Two tool carriages slide along the rear edge of a weeder's beam on profile rails, one line above the beam and one below. Knives throw soil at them from below and behind. This part lies between beam and rails, and must keep that soil off.

Requirements:
- It is welded to a 60 mm wide tube face, along the beam's full 2,580 mm.
- It carries pads, 35 mm wide, for the rails. The rail's middle lies 36 mm from the tube's rear edge.
- The rail occupies the space from 14 to 36 mm off the tube's face.
- The sliding blocks are 48 mm wide, centred on the rail.
- The carriage passes 49 mm off the tube's face, over the full width.
- 120 are needed a year.

The beam itself screens the upper rail from below, so that rail needs a wall at the rear and a flat base under its pads. An unequal angle, 60 × 40 × 6, gives both in one length of stock. It is sawn to 2,580 mm and welded on.

The 60 mm leg covers the tube's face. The other leg stands up along the rear edge, 40 mm high. That is 4 mm above the rail, yet 9 mm short of the carriage that sweeps over it. Its inner face lies 6 mm from the edge, and the blocks begin at 12, so they pass with 6 mm to spare.

On the lower line the angle alone is not enough. It hangs upside down there, with its open side to the ground. The lip reaches 4 mm past the rail and stands 41 mm from its far edge, so soil that rises at more than about 6° gets by and strikes the rail. So the beam's designer is asked for a folded sheet beneath that line, 2 mm thick and as long as the angle, bolted up under the cross tubes that meet the tube's front. Its upright stands 70 mm from the tube's rear edge, since the carriage reaches to 62. Under the tube the carriage and its screw heads reach 73 mm off the face, so the sheet passes at 80. It goes on after the carriages, because it covers those screws. To the rear it ends 6 mm short of the tube's edge, level with the lip's inner face.

The sheet alone would leave a 40 mm slot below the lip, through which soil rising at up to about 74° would still strike the rail. The carriage's shelf runs in this slot, so a brush strip closes it, 5 mm thick and standing up to the lip. It is held behind the sheet's rear edge, which is turned down for it, and so stands right under the lip. Further back there is no room, as the carriage's sides pass 7 mm behind the tube. What still gets through the bristles is left to the blocks' wipers. Neither sheet nor brush is drawn yet, and until both are on the beam the lower rail lies open to soil from below. Neither is fixed to the angle, which keeps its plain section on both lines.

Mild steel S235 is enough, since the tube beneath carries the bending. The angle needn't be accurate either: the pads on it can be machined after welding.

The part in build123d (millimetres):

```python
"""Track. An angle whose upright lip keeps soil off the shift rails."""

from build123d import *

CAGE_W = 2580
TUBE = 60
TRACK_H, TRACK_T = 40, 6


def outline(*corners, mode=Mode.ADD):
    """A polygon in the open sketch; a corner (x, y, r) is rounded."""
    points = [Vector(*c[:2]) for c in corners]
    if sum(a.cross(b).Z for a, b in zip(points, points[1:] + points[:1])) < 0:
        points.reverse()
    shape = Face(Wire.make_polygon(points))
    for x, y, radius in [c for c in corners if len(c) == 3]:
        shape = shape.fillet_2d(radius, shape.vertices().sort_by_distance((x, y, 0))[:1])
    add(shape, mode=mode)


with BuildPart() as track:
    with BuildSketch(Plane.YZ):
        outline((0, 0), (TUBE, 0), (TUBE, TRACK_T), (TRACK_T, TRACK_T), (TRACK_T, TRACK_H), (0, TRACK_H))
    extrude(amount=CAGE_W / 2, both=True)

result = track.part
```
